- Holds a drone's battery above its deck plate.
- Pack: 74 x 176 x 46 mm, 1.33 kg, soft cells, on a 4 mm pad. Nothing hard may press into it.
- Datum: deck's top face, middle of the pack; y along the pack.
- Eight 3.4 mm deck holes at x = ±30, y = ±27 and ±76, for M3 screws from below.
- Bolt heads 3 mm high stand on the deck under the pack.
- Two straps, 20 x 1.2 mm, pass round tray and pack at y = ±45.
- With the pack off, a driver needs 8 mm clear at (±16, -77), straight down through the tray.
- Room: y = ±95; x = -38 on one side, beside a plug; canopy 59 mm over the deck.
- Load: 3 g in any direction, 39 N.
- 60 a year.

The height is tight. Pack, pad and strap take 51.2 mm of the 59, so the tray's top face may lie at most 7.8 mm up. I put it at 6 mm, on 6 mm clinch posts that end flush in the sheet. No screw head stands on the tray, and the 5 mm gap below passes bolt heads and straps.

The tray is 1 mm 5052-H32, laser-cut and bent, since that alloy bends without cracking. Two end lips stand 180 mm apart, 2 mm clear of the pack at each end, and rise 14 mm from the tray's underside. If 39 N slides against one, 39 × 13 mm on a 74 mm wide lip gives about 41 MPa. But a bare lip's cut top edge would press into the soft cells 9 mm above the pack's underside, which the brief forbids. So a 1.5 mm rubber strip, 74 mm long and 13 mm high, is glued inside each lip, from the bend up, and stands 1 mm over its edge; that leaves the pack 0.5 mm clear at each end.

Three windows of 44 x 48 mm save 17 g. The one at y = -58 also lets the driver through at (±16, -77).

The model, in CadQuery:

```python
"""Battery tray; z = 0 is its underside, 5 mm over the deck. Its posts are clinched in flush and screwed from under the deck, so nothing hard stands under the cells."""

import cadquery as cq

CLINCH_HOLE = 4.2
WINDOW_CORNER = 5
BATTERY = (74, 176, 46)
TRAY_T, TRAY_L, TRAY_LIP = 1, 180, 14  # a 1.5 mm rubber strip glued inside each lip keeps its cut edge off the cells
TRAY_AT = [(x, y) for x in (-30, 30) for y in (-76, -27, 27, 76)]
TRAY_WINDOW = (44, 48)
TRAY_WINDOW_Y = (-58, 0, 58)


def bent_block(length, bottom, radius):
    """A block as wide as the tray, from bottom up to the lips' top, with its lower long edges rounded."""
    return (
        cq.Workplane("XY", origin=(0, 0, bottom))
        .box(BATTERY[0], length, TRAY_LIP - bottom, centered=(True, True, False))
        .edges("|X and <Z")
        .fillet(radius)
    )


# bends have one thickness of inner radius
tray = bent_block(TRAY_L + 2 * TRAY_T, 0, 2 * TRAY_T).cut(bent_block(TRAY_L, TRAY_T, TRAY_T))

windows = (
    cq.Workplane("XY")
    .pushPoints([(0, y) for y in TRAY_WINDOW_Y])
    .rect(*TRAY_WINDOW)
    .extrude(TRAY_T)
    .edges("|Z")
    .fillet(WINDOW_CORNER)
)
clinch_holes = cq.Workplane("XY").pushPoints(TRAY_AT).circle(CLINCH_HOLE / 2).extrude(TRAY_T)

result = tray.cut(windows).cut(clinch_holes)
```
